- Large black panel on a patrol robot's left flank, over wheel and loudspeaker.
- Datum: the body's cross axis; x forward, y up, angles from forward, depth out from the robot's middle.
- It lies on an arch at depth 301. M5 nuts behind: radius 446 at 22, 54, 87 and 116 degrees. A 20 mm post for a 4.2 mm screw: (-306, 171).
- Lamps reach in to radius 437 at 5 to 15 and 119 to 158 degrees.
- Skirts meet it below a line through (0, 103), falling 9 degrees forward.
- Wheel cover, radius 212 about (0, 35), mounts on its face with five M4 screws at radius 199: 54, 119, 131, 197 and 337 degrees.
- Tyre reaches depth 310. Wheel bolts, 116 across about (0, 45), stay reachable.
- Loudspeaker at (-110, 340); 16 mm sonars at (±240, 231).
- Sun, rain; 200 a year.

This is a big, shallow shape at 200 a year, so 3 mm ASA is vacuum-formed and then routed and drilled. The face stands at depth 324, which leaves 11 mm between its inside and the tyre. A sloping wall joins it to a flat rim of radius 465 that takes the four M5 screws.

Where the lamps reach in, the rim is cut back to radius 436.5. That leaves no rim to screw at the rear, so one screw goes through the face into the post.

The panel runs on behind the wheel cover, 1 mm inside its outline, and holds five countersunk rivet nuts for it, since 3 mm plastic won't hold a thread. A 170 mm opening reaches the wheel bolts.

Pads raised by 3 mm mark the loudspeaker, with 37 holes of 4 mm, and the two sonars.

The model, in FreeCAD:

```python
"""Left side panel.

It is drawn as the right one, with x forward, and then mirrored: in the result x points to the rear, y up, and z is the depth.
The origin lies on the body's cross axis; heights among the constants count from the floor, DRUM_Z below it.
"""

import math
import FreeCAD as App
import Part
from FreeCAD import Vector

WALL = 3  # formed ASA
DRUM_Z = 155
DRUM_R = 544
SKIRT_Z = 92  # lower edge of the body
TRIM_R = 8  # inside corners that the router leaves
EDGE_R = 6  # of formed corners
ARCH_EDGE_R, ARCH_EDGE_Y = 512.5, 243
ARCH_SLOPE, ARCH_ROUND = 20, 50
ARCH_Y = 301
PANEL_R, PANEL_FOOT_R, PANEL_FACE_R = 465, 436, 418
FACE_Y = 324
PANEL_SCREW_R, PANEL_SCREW_ANGLES = 446, (22, 54, 87, 116)
PANEL_LOW_SCREW = (-306, 326)  # x, z
PANEL_OPEN_R = 85
SPEAKER_AT, GRILLE_R, GRILLE_PITCH, GRILLE_HOLE = (-110, 495), 52, 11, 4
SIDE_SONAR_X, SIDE_SONAR_Z, SONAR_PAD = 240, 386, (58, 32)
SONAR_HOLE = 16
PAD_H, PAD_SLOPE = 3, 35  # low beads and pads
SKIRT_SEAM_Z, SKIRT_SEAM_SLOPE = 258, 9  # at x = 0; it falls toward the front
DISC_Z = 190
DISC_R = 212
DISC_SCREW_R = 199
DISC_SCREW_ANGLES = (54, 119, 131, 197, 337)
DISC_NUT = (6, 7.2, 8.7)  # rivet nuts in the side panel: hole, sunk head, length as set
BEACON_ANGLES, BEACON_SPAN, BEACON_RUN = (148, 129), 18.6, (2, 80)  # red, blue; run along the shoulder
HEADLAMP_ANGLE = 10
HEADLAMP_SPAN = 9
AXLE_Z = 200
CLEAR = {3: 3.4, 4: 4.5, 5: 5.5, 6: 6.6, 8: 9, 10: 11}
FAR = 2000
ORIGIN, Z_AXIS = Vector(0, 0, 0), Vector(0, 0, 1)


def sin(degrees):
    return math.sin(math.radians(degrees))


def cos(degrees):
    return math.cos(math.radians(degrees))


def tan(degrees):
    return math.tan(math.radians(degrees))


def polar(radius, angle):
    return radius * cos(angle), radius * sin(angle)


def circle_of(diameter, count, start=0, centre=(0, 0)):
    return [(centre[0] + x, centre[1] + y) for x, y in (polar(diameter / 2, start + 360 * k / count) for k in range(count))]


def on_side(x, z):
    """A place on the robot's side, seen from the drum's axis."""
    return x, z - DRUM_Z


ARCH_TANGENT_R = ARCH_EDGE_R - (ARCH_Y - ARCH_EDGE_Y) * tan(ARCH_SLOPE) - ARCH_ROUND * tan(45 - ARCH_SLOPE / 2)
ARCH_ARC = math.radians(90 - ARCH_SLOPE) * ARCH_ROUND


def shoulder(run, lift=0):
    """A point (radius, z) of the side arch's shoulder, so far along from where its round begins, and the slope of its normal."""
    angle = ARCH_SLOPE + math.degrees(min(max(run, 0), ARCH_ARC) / ARCH_ROUND)
    straight = min(run, 0) + max(run - ARCH_ARC, 0)
    r, z = polar(ARCH_ROUND + lift, angle)
    return (ARCH_TANGENT_R + r - straight * sin(angle), ARCH_Y - ARCH_ROUND + z + straight * cos(angle)), angle


def side_sonars():
    return [on_side(way * SIDE_SONAR_X, SIDE_SONAR_Z) for way in (-1, 1)]


def upright_edges(shape):
    return [e for e in shape.Edges if e.BoundBox.ZLength > 1]


def round_top(shape, top_z, radius):
    return shape.makeFillet(radius, [e for e in shape.Edges if e.BoundBox.ZMin > top_z - 0.01])


def pad(at, length, width, face_z, inset, height=PAD_H):
    """A low raised pad on a formed face, round or a slot; length and width are those of its foot."""
    x, y = at
    z = face_z - inset
    foot = width / 2 - inset * tan(PAD_SLOPE / 2)
    top = foot - height / tan(PAD_SLOPE)
    run = (length - width) / 2
    if run == 0:
        raised = Part.makeCone(foot, top, height, Vector(x, y, z))
    else:
        section = Part.makePolygon([
            Vector(x - run, y - foot, z),
            Vector(x - run, y + foot, z),
            Vector(x - run, y + top, z + height),
            Vector(x - run, y - top, z + height),
            Vector(x - run, y - foot, z),
        ])
        raised = Part.Face(section).extrude(Vector(2 * run, 0, 0))
        ends = []
        for way in (-1, 1):
            end = Part.makeCone(foot, top, height, ORIGIN, Z_AXIS, 180)
            end.rotate(ORIGIN, Z_AXIS, -90 * way)
            end.translate(Vector(x + way * run, y, z))
            ends.append(end)
        raised = raised.multiFuse(ends).removeSplitter()
    return round_top(raised, z + height, EDGE_R - inset)


def panel_form(inset):
    slope = math.degrees(math.atan((FACE_Y - ARCH_Y - WALL) / (PANEL_FOOT_R - PANEL_FACE_R)))
    shift = inset * tan(slope / 2)
    form = Part.makeCone(PANEL_FOOT_R - shift, PANEL_FACE_R - shift, FACE_Y - ARCH_Y - WALL, Vector(0, 0, ARCH_Y + WALL - inset))
    form.rotate(ORIGIN, Z_AXIS, -90)
    form = round_top(form, FACE_Y - inset, EDGE_R - inset)
    pads = [pad(on_side(*SPEAKER_AT), 2 * GRILLE_R, 2 * GRILLE_R, FACE_Y, inset)]
    pads += [pad(at, *SONAR_PAD, FACE_Y, inset) for at in side_sonars()]
    return form.multiFuse(pads).removeSplitter()


def seam_place(drop=0):
    """The line between side panel and skirts."""
    return App.Placement(Vector(0, SKIRT_SEAM_Z - DRUM_Z - drop, 0), App.Rotation(Z_AXIS, -SKIRT_SEAM_SLOPE))


def disc_outline(grow=0):
    middle = Vector(*on_side(0, DISC_Z), 0)
    outline = Part.makeCylinder(DISC_R + grow, FAR, middle)
    outline.rotate(middle, Z_AXIS, -90)
    low = on_side(0, SKIRT_Z - grow)[1]
    outline = outline.common(Part.makeBox(FAR, FAR, FAR, Vector(-FAR / 2, low, 0))).removeSplitter()
    return outline.makeFillet(24 + grow, upright_edges(outline))


def disc_screws():
    return [(x, y + DISC_Z - DRUM_Z) for x, y in (polar(DISC_SCREW_R, a) for a in DISC_SCREW_ANGLES)]


def panel_outline():
    notch_r = shoulder(BEACON_RUN[1])[0][0] - 1
    above_seam = Part.makeBox(FAR, FAR, FAR, Vector(-FAR / 2, 0, 0)).transformed(seam_place(-1).toMatrix())
    outline = Part.makeCylinder(PANEL_R, FAR).common(above_seam)
    outline = outline.fuse(disc_outline(-1)).removeSplitter()
    for start, end in ((BEACON_ANGLES[1] - BEACON_SPAN / 2 - 0.3, 175), (-10, HEADLAMP_ANGLE + HEADLAMP_SPAN / 2 + 0.3)):
        # the flange gives way to the lenses
        first, middle, last = [Vector(*polar(notch_r, a), 0) for a in (start, (start + end) / 2, end)]
        arc = Part.Arc(first, middle, last).toShape()
        sides = Part.makePolygon([last, Vector(*polar(DRUM_R, end), 0), Vector(*polar(DRUM_R, start), 0), first])
        notch = Part.Face(Part.Wire([arc] + sides.Edges)).extrude(Vector(0, 0, FAR))
        outline = outline.cut(notch)
    outline = outline.removeSplitter()

    disc_y = on_side(0, DISC_Z)[1]
    corners = []
    for e in upright_edges(outline):
        p = e.CenterOfMass
        if abs(math.hypot(p.x, p.y - disc_y) - DISC_R + 1) < 0.1 and p.y > disc_y:
            corners.append(e)
    outline = outline.makeFillet(TRIM_R, corners)

    to_seam = seam_place().inverse()
    corners = []
    for e in upright_edges(outline):
        p = e.CenterOfMass
        if abs(math.hypot(p.x, p.y) - notch_r) < 0.1 and abs(to_seam.multVec(p).y) > 5:
            corners.append(e)
    outline = outline.makeFillet(3.5, corners)

    # reaches the wheel bolts
    return outline.cut(Part.makeCylinder(PANEL_OPEN_R, FAR, Vector(*on_side(0, AXLE_Z + 10), 0)))


def grille_holes():
    x, y = on_side(*SPEAKER_AT)
    return [(x, y)] + [at for ring in (1, 2, 3) for at in circle_of(2 * ring * GRILLE_PITCH, 6 * ring, centre=(x, y))]


def make_right_side_panel():
    panel = Part.makeBox(FAR, FAR, WALL, Vector(-FAR / 2, -FAR / 2, ARCH_Y))
    panel = panel.fuse(panel_form(0)).removeSplitter()
    panel = panel.cut(panel_form(WALL))
    panel = panel.common(panel_outline()).removeSplitter()

    holes = []
    for places, diameter in (
        ([polar(PANEL_SCREW_R, a) for a in PANEL_SCREW_ANGLES], CLEAR[6]),
        ([on_side(*PANEL_LOW_SCREW)], CLEAR[4]),
        (grille_holes(), GRILLE_HOLE),
        (side_sonars(), SONAR_HOLE),
    ):
        holes += [Part.makeCylinder(diameter / 2, FAR, Vector(*at, 0)) for at in places]
    panel = panel.cut(holes)

    sink_r = DISC_NUT[1] / 2  # also the depth of its 90 degree cone
    for at in disc_screws():
        hole = Part.makeCylinder(DISC_NUT[0] / 2, 2 * WALL, Vector(*at, FACE_Y - 2 * WALL))
        sink = Part.makeCone(0, sink_r, sink_r, Vector(*at, FACE_Y - sink_r))
        panel = panel.cut(hole).cut(sink)
    return panel.removeSplitter()


piece = make_right_side_panel()

result = piece.mirror(ORIGIN, Vector(1, 0, 0))
Part.show(result)
```
